An outrunner motor hangs under a plastic arm end, and needs a part between them. Heights count from the motor's mounting face, positions from its axis.

- Motor: four M4 threads on a 40 mm circle at 45°; a central pilot 26 mm across and 3 high.
- Air enters the motor's face through four openings on the x and y axes, each 20 wide, from 21.5 to 33.5 mm out. They must stay open.
- Three 5 mm leads leave through one opening and run outward, with their tops 5.5 above the face, below the arm end.
- The motor's outer ring, 80 mm across, turns 3 mm below the face. In the middle the shaft and its 18 mm collar turn, and reach 12 mm above the face.
- Arm end: a flat seat with four M4 clearance holes on a 64 mm circle, also at 45°. Its screws come from above. A round pilot in its middle, 25.7 mm across, reaches 2 mm down from the seat.
- Thrust 150 N upward, torque 6.4 N m, in spray.
- Yearly need: 16.

Both screw circles lie on the diagonals and the air openings on the axes, so the plate becomes an X. Its hub is 40 mm across and its arms 13 mm wide, with 5 mm fillets between them that stop short of the openings.

The thickness is 6 mm, which lets the leads pass under the arm end with 0.5 mm to spare. It also gives the outer M4 threads one and a half diameters of depth, and I take 7075-T6 for their strength.

The motor's screws go in from above, where the arm end sits flat, so their holes are countersunk to 9.4 mm. The outer four holes are tapped. Thrust presses the plate up against the flat seat. Even if the seat bore only at the outer screws, each arm would bend with 37.5 N x 12 mm, about 6 MPa in the full section.

Everything is milled from one side, and the back is then faced off. Left bare, this alloy pits in spray, most of all round stainless screws, so the finished plate is anodised, about 0.01 mm thick, and sealed. Half of that film grows outward: the bore is milled 0.01 mm wider to end at 26 mm, and the M4 threads tighten by about 0.02 mm, which the play of standard screws takes up. The 26 mm bore goes right through and centres both neighbours.

The part in CadQuery (millimetres):

```python
"""Cross mount. z = 0 is the arm end's seat; the motor's mounting face is at z = -6."""

import math
import cadquery as cq

PILOT_D = 26  # after anodising
MOTOR_PCD = 40
CROSS_T, CROSS_ARM, CROSS_HUB, CROSS_PCD, CROSS_FILLET = 6, 13, 40, 64, 5
CROSS_SPAN = CROSS_PCD + CROSS_ARM
CROSS_SINK = 9.4


def cross():
    body = cq.Workplane("XY").transformed(rotate=(0, 0, 45)).circle(CROSS_HUB / 2).extrude(-CROSS_T)
    for turn in (45, -45):
        body = body.union(cq.Workplane("XY").slot2D(CROSS_SPAN, CROSS_ARM, turn).extrude(-CROSS_T))
    armpits = body.edges("|Z").filter(lambda e: math.hypot(e.Center().x, e.Center().y) < CROSS_HUB / 2 + 0.01)
    return armpits.fillet(CROSS_FILLET)


mount = (
    cross()
    .faces(">Z").workplane(origin=(0, 0, 0))
    .hole(PILOT_D)
    .faces(">Z").edges().chamfer(0.3)
    .faces(">Z").workplane(origin=(0, 0, 0))
    .polarArray(MOTOR_PCD / 2, 45, 360, 4)
    .cskHole(4.5, CROSS_SINK, 90)
    .faces(">Z").workplane(origin=(0, 0, 0))
    .polarArray(CROSS_PCD / 2, 45, 360, 4)
    .hole(4)
)

result = mount
```
